In a robot's elbow, torque passes from a slip clutch to the forearm's fork through one flat part.
- Clutch side: it turns on a bronze journal, 22.94 mm across and 3.5 long with a 0.2 mm end chamfer, between two dry friction washers, 23.2 × 30 × 1. The outer washer must still be centred by the journal, and the plate above it must not touch the journal's end.
- Fork side: a leg 26 wide, its end 28.5 from the journal's axis, with two M4 threads 34.5 from the axis and 14 apart. It lies flush with the face that looks towards the clutch's inner washer.
- Torque: 2.7 N m at most. A sideways pull of 100 N on the hand, 213 from the axis, is shared with the fork's other leg.
- Room: 34 across at the journal, 30 wide at the leg, 45 from the axis.
- The rubbing faces must not rust. 100 a year.

Both washers rub on this part, dry, so its faces must stay clean without a coating that would wear off. I use 304 stainless sheet, cut by laser and tumbled to take off the burrs.

The thickness follows from the journal. The pack must be higher than 3.5 mm, and the outer washer must start below 3.3 mm to be guided. With 1 mm washers that allows 1.5 to 2.3 mm, so 2 mm sheet fits.

The eye is 32 mm outside, 1 mm beyond the washers all round. Its 23 mm bore is cut small, then drilled out and reamed, because a laser edge would score the bronze. The tail is as wide as the leg, 26 mm, and ends 41 mm from the axis with 3 mm corners.

Two 4.5 mm holes take the screws. As a couple they carry 2.7 N m / 14 mm = 190 N each. Beside the bore, the two 4.5 × 2 strips see about 11 MPa from the torque. A sideways pull bends the flat lever more, and is to be tested.

The part in FreeCAD (millimetres):

```python
"""Clutch lever. Its eye lies between the friction washers; its tail runs along -y to the clevis."""

import math

import FreeCAD as App
import Part
from FreeCAD import Vector

BOTH = (1, -1)
CLEAR = {2: 2.4, 2.5: 2.9, 3: 3.4, 4: 4.5, 5: 5.5, 6: 6.6}
CLEVIS_HALF = 13
CLUTCH_JOURNAL = 23
CLUTCH_T = 2
LEVER_EYE, LEVER_END, LEVER_BOLTS = 32, 41, [(i * 7, -34.5) for i in BOTH]


def on_top(z, points):
    return [Vector(x, y, z) for x, y in points]


def holes(shape, places, d, depth):
    """Holes from each place along -z."""
    for place in places:
        shape = shape.cut(Part.makeCylinder(d / 2, depth, place - Vector(0, 0, depth)))
    return shape


# The tail's sides meet the eye at this y
neck_y = -math.sqrt((LEVER_EYE / 2) ** 2 - CLEVIS_HALF ** 2)
right = Vector(CLEVIS_HALF, neck_y, 0)
left = Vector(-CLEVIS_HALF, neck_y, 0)

eye = Part.Arc(right, Vector(0, LEVER_EYE / 2, 0), left).toShape()
tail = Part.makePolygon([
    left,
    Vector(-CLEVIS_HALF, -LEVER_END, 0),
    Vector(CLEVIS_HALF, -LEVER_END, 0),
    right,
])
profile = Part.Face(Part.Wire([eye] + tail.Edges))
lever = profile.extrude(Vector(0, 0, CLUTCH_T))

# Round the upright edges: two at the neck, two at the tail's end
upright = [e for e in lever.Edges if e.BoundBox.ZLength > CLUTCH_T / 2]
lever = lever.makeFillet(3, upright)

lever = holes(lever, [Vector(0, 0, CLUTCH_T)], CLUTCH_JOURNAL, CLUTCH_T)
lever = holes(lever, on_top(CLUTCH_T, LEVER_BOLTS), CLEAR[4], CLUTCH_T)

result = lever
Part.show(result)
```
